- The innermost, topmost stage of a powered handrail column.
- Datum: the column's foot, with the column closed. Millimetres.
- It stands on a plastic plug's shoulder at height 74. A steel plug that carries the handrail closes it at 659.5. Both plugs are turned to fit the bore that you choose.
- A 4 mm cross pin in the lower plug, at height 82, keeps the tube on it. The pin also reaches into the screw's nut, and keeps it from turning in the tube with about 3 N m.
- It slides through a plastic bush with a 57.4 bore. The bush is slit, and its shims set that bore between 57.2 and 57.6 to suit each tube.
- Inside, a screw nut of 31 diameter must pass.
- Load: 1,230 N down, 1,100 N of pull, and 380 N sideways at the handrail, 560 above the bush with the column raised.
- Hands, sweat and disinfectant touch it daily. 240 a year.

A round, smooth outside that fits the bush is sold as drawn precision tube, so nothing needs machining along the length. It may stray by 0.3 mm, and the coat adds 0.14 mm: 57.44 mm at most, which the bush passes with its shims left out. I take 57 mm outside with a 1.5 mm wall in S235, sawn to 585.5 mm.

Bending decides the wall: 380 N x 560 mm = 213 N m, and over 3,540 mm³ that is 60 MPa. The 1,230 N of weight adds only 5 MPa on 262 mm². The 54 mm bore leaves ample room for the nut.

Weight rests on the lower end, so the pin takes only the pull and the screw's torque. One 4 mm hole, 8 mm above that end, receives it. At 1,100 N the pin presses on the wall with 183 MPa. The torque adds 108 N across that, which makes 184 MPa, and S235 bears it. The tube is powder coated after the upper plug is welded in, against sweat and cleaning fluid.

The model, in CadQuery:

```python
"""Inner tube. Origin in the middle of its lower end, at height 74 above the column's foot."""

import cadquery as cq

BELT_TOP = 320
SIDE_BOTTOM = 200
FRAME_T = 2.5
TUBE_D, TUBE_WALL = (70, 63.5, 57), 1.5
RAIL_LOW = 600
SHOE_Z = SIDE_BOTTOM - FRAME_T
RAIL_D = 40
POST_H = 34
TOP_PLATE_T = 6
COLUMN_H = BELT_TOP + RAIL_LOW - RAIL_D / 2 - POST_H - TOP_PLATE_T - SHOE_Z  # closed
LIP = 3
GLIDE_L = 16
LOWER_NUT, UPPER_NUT = (32, 20, 56), (31, 58, 88)  # outside, from, to with the column closed
MIDDLE_PLUG_Z = LOWER_NUT[1] + LIP
INNER_PLUG_Z = UPPER_NUT[1]
PIN_D = 4
PIN_Z = 24
TUBE_FROM = (0, MIDDLE_PLUG_Z + GLIDE_L, INNER_PLUG_Z + GLIDE_L)
TUBE_L = tuple(COLUMN_H - (3 - k) * LIP - z for k, z in enumerate(TUBE_FROM))

stage = 2

outside, bore, top = TUBE_D[stage], TUBE_D[stage] - 2 * TUBE_WALL, TUBE_L[stage]

tube = cq.Workplane("XY").circle(outside / 2).circle(bore / 2).extrude(top)
pin_hole = (
    cq.Workplane("YZ", origin=(outside / 2, 0, PIN_Z - GLIDE_L))
    .circle(PIN_D / 2)
    .extrude(-3 * TUBE_WALL)
)

result = tube.cut(pin_hole)
```
